- Driven wheel of a classroom toy car, two per car, 20,000 a year.
- All distances are from the car's centreline, outward.
- Axle: steel, 3.175 mm, with sharp ridges 3.23 mm over their tips. It ends at 33 mm and must not show outside.
- The hub's end face lies at 26 mm, where it pushes a gear home or meets a spacer.
- Tyre: an O-ring 39 x 3.5 mm, its plane at 29.5 mm, 48 mm outside when fitted. It has to stay on at 2,700 rpm, with the wheels lifted.
- A pinion turns just inboard of the rim, so away from the hub nothing may come inside 27 mm.
- The car may be 80 mm wide at most.
- Pupils push the wheel on by hand; it then carries up to 5.3 mN m.
- Side knock: 25 N inward at 20.5 mm radius.

At this volume a mould pays, and polypropylene is cheap and tough. The wheel is a shallow cup, open inward, with a slightly domed face that closes over the axle's end.

The knock governs the disc: 25 x 20.5 = 512 N mm arrives at the hub. At the edge of the hub's fillet, 3.6 mm out, a 1.8 mm wall would see 84 MPa, by 6M/(πrt²), so the disc thickens from 1.8 at the rim to 3 mm there. That brings it to about 30 MPa, near the material's limit and worth a test.

The bore is 3.16 mm and 7 deep. Just under the rod's size, it lets the ridges do the gripping, so hand force is enough. The mould must hold the bore to ±0.034 mm: at 3.194 the ridges still stand 0.036 mm over it, but at 3.23 they would not bite at all and the wheel would slip. A bore under 3.175 squeezes the plain rod too, and the tighter it is, the harder the wheel goes on: the squeeze is 0.015 mm as drawn but 0.049 mm at 3.126, so try a wheel at that limit by hand. 

The groove's bottom is 41.4 mm across, which stretches the O-ring by 6%. A tall flange outside and a low lip inside keep it there; the lip ends at 27.7 mm, clear of the pinion. The groove needs slides in the mould.

CAD program (build123d, mm):

```python
"""Rear wheel. The tyre's plane is z = 0, 29.5 mm from the car's centreline, and z points outward."""

from math import radians, sqrt, tan
from build123d import *

LEAD_IN = 0.4  # chamfer at the mouth of a bore
AXLE_L = 66
AXLE_CHAMFER = 0.4
PRESS_BORE_D = 3.16
HUB_X = 26  # inner end of the wheel hubs
REAR_TRACK = 59
REAR_TYRE_D = 48
CORD_D = 3.5
TYRE_BEDDING = 0.2  # the ring beds this far into its groove
GROOVE_R = 1.8
FLANGE_H, FLANGE_Z, FLANGE_EDGE_R = 1.6, 3, 0.6  # outer flange: above the ring's bore, and out from its plane
LIP_H, LIP_Z = 0.7, -1.8  # inner lip
DOME_R = 110
WHEEL_WALL, WHEEL_WALL_AT_HUB = 1.8, 3  # the disc thickens toward the hub against side knocks
RIM_WALL, HUB_D, INSIDE_R = 1.2, 5.8, 0.5
DRAFT = 1.5
tyre_d = REAR_TYRE_D
track = REAR_TRACK

seat_r = tyre_d / 2 - CORD_D
flange_r, rim_r = seat_r + FLANGE_H, seat_r + TYRE_BEDDING - RIM_WALL
hub_z, bore_z = HUB_X - track / 2, (AXLE_L - track) / 2
crown = FLANGE_Z + DOME_R - sqrt(DOME_R**2 - flange_r**2)
slope = tan(radians(DRAFT))

def ceiling(r, wall):
    return r, crown - DOME_R + sqrt(DOME_R**2 - r**2) - wall

hub_root = ceiling(HUB_D / 2 + slope * (bore_z - hub_z), WHEEL_WALL_AT_HUB)
rim_root = ceiling(rim_r - slope * (FLANGE_Z - WHEEL_WALL - LIP_Z), WHEEL_WALL)
with BuildPart() as part:
    with BuildSketch(Plane.XZ) as section:
        with BuildLine():
            RadiusArc((0, crown), (flange_r, FLANGE_Z), DOME_R)
            Polyline((flange_r, FLANGE_Z), (flange_r, 0), (seat_r + LIP_H, 0), (seat_r + LIP_H, LIP_Z), (rim_r, LIP_Z), rim_root)
            Line(rim_root, hub_root)
            Polyline(hub_root, (HUB_D / 2, hub_z), (PRESS_BORE_D / 2 + LEAD_IN, hub_z), (PRESS_BORE_D / 2, hub_z + LEAD_IN),
                     (PRESS_BORE_D / 2, bore_z), (0, bore_z), (0, crown))
        make_face()
        fillet(section.vertices().sort_by_distance((flange_r, FLANGE_Z))[0], FLANGE_EDGE_R)
        fillet([section.vertices().sort_by_distance(root)[0] for root in (hub_root, rim_root)], INSIDE_R)
        fillet(section.vertices().sort_by_distance((PRESS_BORE_D / 2, bore_z))[0], AXLE_CHAMFER)
        with Locations((seat_r + TYRE_BEDDING + GROOVE_R, 0)):
            Circle(GROOVE_R, mode=Mode.SUBTRACT)
    revolve(axis=Axis.Z)

result = part.part
```
